Needed, 800 a year: a piston for the double-acting air cylinder that drives a vacuum slit valve, running in a hard-anodised 50 mm aluminium bore on dry air at 0.49 MPa for a million cycles, at 5 to 60 °C and with bakes at 150 °C. Its underside seats on the shoulder of a 20 mm rod with an M12 stud 22 mm long, and around the rod it carries a rubber cushion of 36 x 22 x 2 mm; from that underside at rest it is 109 mm up to a like cushion on the cylinder head, and the stroke must be 85 mm. It also carries a 44 x 3 mm O-ring, a guide strip 5 mm wide and 1.5 mm thick, and two half-ring magnets, 49 mm outside, 44 mm inside and 4 mm thick, which work reed switches outside the cylinder.

The stops fix the height: 109 - 85 = 24 mm. Three ring grooves and a central thread make this a turned part. I use 6061 aluminium, because a steel piston would draw the magnets' field away from the reed switches.

- **Diameter:** 49.6 mm, 0.2 mm clear of the bore all round. The guide strip's groove has a 47 mm root, so the strip stands proud and touches the bore before the metal does.
- **O-ring groove:** a 44.7 mm root leaves 2.65 mm for the 3 mm cord. That is 12% squeeze, kept low because the ring slides.
- **Magnet groove:** with a 44 mm root, the magnets lie 0.3 mm below the piston's surface. Loose half-rings could still slide 0.5 mm outward and rub on the bore, so they are glued in with a heat-cured epoxy that bears the 150 °C bakes.
- **Thread:** M12 right through. Air could leak along it, so it is set in high-temperature anaerobic sealant, which also locks it.
- **Spanner holes:** two of 4 mm, 5 mm deep and 28 mm apart, hold the piston while the rod is tightened. They are in the top face, since below, the cushion covers that radius.

The model, in CadQuery:

```python
"""Piston."""

import cadquery as cq

BORE = 50
PISTON_D = BORE - 0.4
PISTON_H = 24
BAND_GROOVE = (47, 5)
SEAL_GROOVE = (44.7, 4)
MAGNET_GROOVE = (44, 4)
BAND_Z, PISTON_SEAL_Z, MAGNET_Z = 5, 12, 19
STUD_D = 12
SPANNER_X = 14
SPANNER_HOLE = (4, 5)


def make_ring(outer, inner, height):
    return cq.Workplane("XY").circle(outer / 2).circle(inner / 2).extrude(height)


def groove(piece, surface, size, z):
    root, width = size
    return piece.cut(make_ring(surface, root, width).translate((0, 0, z - width / 2)))


piston = (
    cq.Workplane("XY")
    .circle(PISTON_D / 2)
    .extrude(PISTON_H)
    .faces("<Z or >Z")
    .edges()
    .chamfer(0.5)
)
for size, z in ((BAND_GROOVE, BAND_Z), (SEAL_GROOVE, PISTON_SEAL_Z), (MAGNET_GROOVE, MAGNET_Z)):
    piston = groove(piston, BORE, size, z)

piston = (
    piston.faces(">Z")
    .workplane(origin=(0, 0, PISTON_H))
    .hole(STUD_D)  # M12, locked and sealed with high-temperature anaerobic sealant
    .pushPoints([(-SPANNER_X, 0), (SPANNER_X, 0)])
    .hole(*SPANNER_HOLE)
)

result = piston
```
